This is the soft blade that sweeps dirt off the floor in a robot vacuum. Three sit on each roller, between bristle rows, and the roller turns at 1,270 rpm.

Datum: the roller's axis and the middle of its length; millimetres.
- The core is 20 across and 142 long. The blade's T-shaped slot has a head 3.6 wide between radii 6.6 and 8.6, and a neck 1.9 wide out to the surface. It is open at both ends until flanges close it.
- The floor lies 19 below the axis. The blade should skim it, not drag.
- The chamber round the roller has a radius of 21.
- Two fixed wires cross under the roller at ±29 along its length. They are 1.2 thick and their upper sides pass 13.3 from the axis.

The roller should not thump at each blade or be pushed to one end. It meets grit, hair and rug edges. Quantity: 150,000 a year.

Grit and rug edges call for a blade that bends and springs back, so it is moulded in TPE. An extrusion would be cheaper but could only be straight, and a straight blade meets the floor along its whole length at once.

Mine leans in a shallow V: the tip is offset 5 one way in the middle and 5 the other way at the ends. The middle and the ends pass the floor about 31° of turn apart, which softens the thump. The two halves push sideways in opposite directions, so the roller stays put.

The blade tapers from 1.5 at its root to 1.0 at the tip. The tip's corner reaches a radius of 19.0 in the middle and at the ends. If the tip ran straight between them, it would reach only about 18.2 halfway, and pass up to 0.8 above a hard floor. So it stands 0.7 higher halfway between the middle and each end, at 18.9 from the axis, with straight edges from there to the middle and the ends. Except at the notches for the wires, the gap is then 0.2 at most.

The T-shaped foot is 0.04 wider than its slot and holds by this squeeze. It is 141.6 long, just short of the core. Two notches 2.8 wide, cut down to 12.6 from the axis, pass the wires with 0.7 to spare.

The part in CadQuery (millimetres):

```python
"""Roller blade."""

import math
import cadquery as cq

SIDES = (1, -1)  # left, right
ROLLER_R = 18.9
CORE_D = 20
CORE_X = (-71, 71)
ROW_LEAN = 5
SLOT_R, SLOT_HEAD, SLOT_NECK = (6.6, 8.6), 3.6, 1.9
WIRE_X = 29


def slot_section(play=0):
    head, neck, r0, r1 = SLOT_HEAD / 2 - play, SLOT_NECK / 2 - play, SLOT_R[0] + play, SLOT_R[1] - play
    return [(r0, -head), (r1, -head), (r1, -neck), (CORE_D / 2 + 0.2, -neck), (CORE_D / 2 + 0.2, neck), (r1, neck), (r1, head), (r0, head)]


def row_tip(z):
    """Blades and bristle rows lean in a shallow V; at the floor its point lies to the rear."""
    lean = ROW_LEAN * (1 - 4 * abs(z - sum(CORE_X) / 2) / (CORE_X[1] - CORE_X[0]))
    return math.sqrt(ROLLER_R**2 - lean**2), lean


def blade_stations():
    return CORE_X[0] + 0.2, sum(CORE_X) / 2, CORE_X[1] - 0.2


root = CORE_D / 2 + 0.2
z0, _, z1 = blade_stations()
blade = cq.Workplane("XY", origin=(0, 0, z0)).polyline(slot_section(-0.02)).close().extrude(z1 - z0)

sections = []
for z in sorted((*blade_stations(), *[end / 2 for end in CORE_X])):  # halfway to each end the tip stands higher, so that it skims the floor there too
    r, lean = row_tip(z)
    points = [(root, -0.75, z), (r, lean - 0.5, z), (r, lean + 0.5, z), (root, 0.75, z)]
    sections.append(cq.Wire.makePolygon([cq.Vector(*point) for point in points], close=True))
blade = blade.union(cq.Workplane(obj=cq.Solid.makeLoft(sections, True)))

for way in SIDES:  # pass the guard's wires
    blade = blade.cut(
        cq.Workplane("XY", origin=(12.6, 0, way * WIRE_X)).box(25 - 12.6, 18, 2 * 1.4, centered=(False, True, True))
    )

result = blade
```
